- Boat furniture, moulded in 6 mm HDPE, is held to the deck by metal feet outside its walls. This part backs one foot from inside, under the nuts.
- Three M8 bolts in a level row, 38 mm apart.
- The inside of the wall is flat to 19 mm below the bolt line, where its corner radius begins. The furniture is open underneath, and the nuts are reached from there.
- Load: up to 550 N upward at one foot, when someone hauls on the console's rail.
- HDPE creeps under steady pressure and softens in the sun.
- Damp, salty air.
- 80 a year.

The bolts must stay tight in a plastic that creeps, so the task is area. Three bare M8 nuts bear on only about 250 mm². A strip of 106 × 30 mm, less its holes, bears on some 2,930 mm², nearly twelve times as much.

Its half-width of 15 mm stays inside the 19 mm of flat wall, so it never rides up on the corner radius. Beyond the outer bolts it runs on by 15 mm, the same as to the sides.

I take 4 mm aluminium 5052, laser-cut with three 9 mm holes and 8 mm corner radii, and leave it bare. One strip instead of three washers also means one thing to hold while reaching in through the open floor. It is symmetrical, so it cannot go in the wrong way.

CAD program (OpenSCAD, mm):

```openscad
// Cleat backing.

$fn = 96;

clear_m8 = 9;  // clearance hole
cleat_bolts = [-38, 0, 38];
backing_t = 4;
backing_wide = 30;
corner = 8;
eps = 0.01;

// A plate on z = 0 with a row of holes along x.
module flat(wide, long, t, corner, places, d) {
    difference() {
        linear_extrude(t)
            offset(r = corner)
                square([wide - 2 * corner, long - 2 * corner], center = true);
        for (x = places)
            translate([x, 0, -eps])
                cylinder(d = d, h = t + 2 * eps);
    }
}

first = cleat_bolts[0];
last = cleat_bolts[len(cleat_bolts) - 1];
middle = (first + last) / 2;

flat(last - first + backing_wide, backing_wide, backing_t, corner,
     [for (x = cleat_bolts) x - middle], clear_m8);
```
